Design the stop that takes the thrust of a gripper's worm and supports its free end.

Datum: the worm's axis, and the outer face of its thrust bearing as zero, counting forward.
- The thrust bearing is 15 mm across and pushes forward with up to 3 kN.
- A bush, 7 mm outside and 4 mm long, starts at zero and guides the worm's journal, which ends at 4 mm.
- The palm offers two parallel cheeks, 20 mm apart and 4.5 mm thick, above and below. They run forward to 14 mm with a rounded nose and may be drilled.
- With the gripper shut, its links pass 8.1 mm either side of the axis at zero, and 7.2 mm at 14 mm.
- The worm goes in and out from the front, so the stop must be removable.

Two a year; exposed to dust and knocks.

All the thrust has to reach the two cheeks through a part narrow enough for the links to close past it. I make a block 14 mm wide and 14 mm long that fills the slot at 19.9 mm high, with a 7 mm radius at the front where the links come closest.

Screws along the axis have nothing to bite into, so two 3 mm dowel pins cross both cheeks and the block. Each is cut in two planes: 3 kN / 4 = 750 N, or 106 MPa in the pin. Drive them out and the stop comes away.

The pins sit 7 mm forward and 3.3 mm either side of the axis. The bush's seat is 4.5 mm deep, which leaves 1 mm of metal before the pin holes.

With so little metal round the holes I use 7075. It is milled from flat bar on both faces, and the seat is reamed from the end.

CAD program (CadQuery, mm):

```python
"""Worm keeper. As the fingers squeeze, their wheels push the worm against it.

x runs forward along the worm's axis, with the brief's zero at x = 259; z points up, from cheek to cheek.
"""

import cadquery as cq

LEAD_IN = 0.5
SLIP = 0.05
PIN_PRESS = 0.02
GRIP_MOTOR_X = 230
DRIVE_PIN_D = 3
THRUST_BEARING, KEEPER_BUSH = (5, 15, 4), (5, 7, 4)  # AXK 0515 with two AS washers
KEEPER_PIN_X, KEEPER_PIN_Y, KEEPER_R = 266, 3.3, 7

PALM_SLOT = 10
PALM_FACE = GRIP_MOTOR_X + 3
KEEPER_PINS = [(KEEPER_PIN_X, side * KEEPER_PIN_Y) for side in (-1, 1)]
GRIP_WORM_X = (PALM_FACE + 3, PALM_FACE + 22)

face = GRIP_WORM_X[1] + THRUST_BEARING[2]
keeper = (
    cq.Workplane("XY")
    .moveTo(KEEPER_PIN_X, KEEPER_R)
    .lineTo(face, KEEPER_R)
    .lineTo(face, -KEEPER_R)
    .lineTo(KEEPER_PIN_X, -KEEPER_R)
    .threePointArc((KEEPER_PIN_X + KEEPER_R, 0), (KEEPER_PIN_X, KEEPER_R))
    .close()
    .extrude(PALM_SLOT - SLIP, both=True)
)

# A bore that fits, with its lead-in.
keeper = (
    keeper.faces("<X")
    .workplane(origin=(face, 0, 0))
    .hole(KEEPER_BUSH[1], KEEPER_BUSH[2] + 0.5)
    .faces("<X")
    .edges("%CIRCLE")
    .chamfer(LEAD_IN)
)

keeper = (
    keeper.faces(">Z")
    .workplane(origin=(0, 0, 0))
    .pushPoints(KEEPER_PINS)
    .hole(DRIVE_PIN_D - PIN_PRESS)
)

result = keeper
```
